In a robot vacuum cleaner the brush unit floats on two pivots, which lie in open-topped slots; a keeper over each stops it from jumping out. Each keeper is held by one ST2.9 screw in a boss. From the screw's axis, at the boss's top, the 4.4 mm journal lies 8 mm rearward and 2.4 mm down, crosswise, in a rib 3 mm thick that is level with the boss. A 6.2 mm shoulder on the journal begins 2 mm to one side of the rib's middle and stands higher than the rib. A wall rises 12.5 mm behind the screw. The journal must turn freely through about 10°, and may push up with 10 N when the brush meets a sill. The shop needs 200,000 a year, two for each robot, on either hand.

What shapes this part is the shoulder beside the rib. Over the journal the keeper may reach less than 2 mm from the rib's middle, so it becomes a narrow tail, 3.4 mm wide, on a 7.6 mm square head. It is symmetrical, so one moulding serves both ends of the brush unit.

The underside is flat. It rests on boss and rib, and the journal's top is 0.2 mm lower, so tightening the screw can't pinch it from above. Sideways the tail clears the shoulder by only 0.3 mm, and nothing on the plate stops it from turning with the screw: 2° is enough to make it rub. So the tail must be held in line with the rib until the screw is tight. The tail runs 12.4 mm from the screw, past the journal and onto the rib behind it, and ends just short of the wall.

At 10 N the plate is stressed most across the screw hole, 8 mm from the journal. With 4.4 mm of width left and 3.5 mm of thickness that is 80 / 9 = 9 MPa, which ABS holds easily. It is a plain plate with a 3.2 mm hole, moulded in two halves with an edge gate.

The model, in CadQuery:

```python
"""Pivot clamp. ."""

import cadquery as cq

DRAFT = 0.6
CLEAR = 3.2
BAY_X = 68
FLOAT_X = 63
CLAMP_T = 3.5

reach = BAY_X - FLOAT_X + 7.4
outline = (
    cq.Sketch()
    .polygon([
        (-3.8, -3.8), (3.8, -3.8), (4.6, -1.7), (reach, -1.7),
        (reach, 1.7), (4.6, 1.7), (3.8, 3.8), (-3.8, 3.8), (-3.8, -3.8),
    ])
    .vertices()
    .fillet(1)
)

clamp = (
    cq.Workplane("XY")
    .placeSketch(outline)
    .extrude(CLAMP_T, taper=DRAFT)
    .faces(">Z")
    .workplane(origin=(0, 0, 0))
    .hole(CLEAR)
)

result = clamp
```
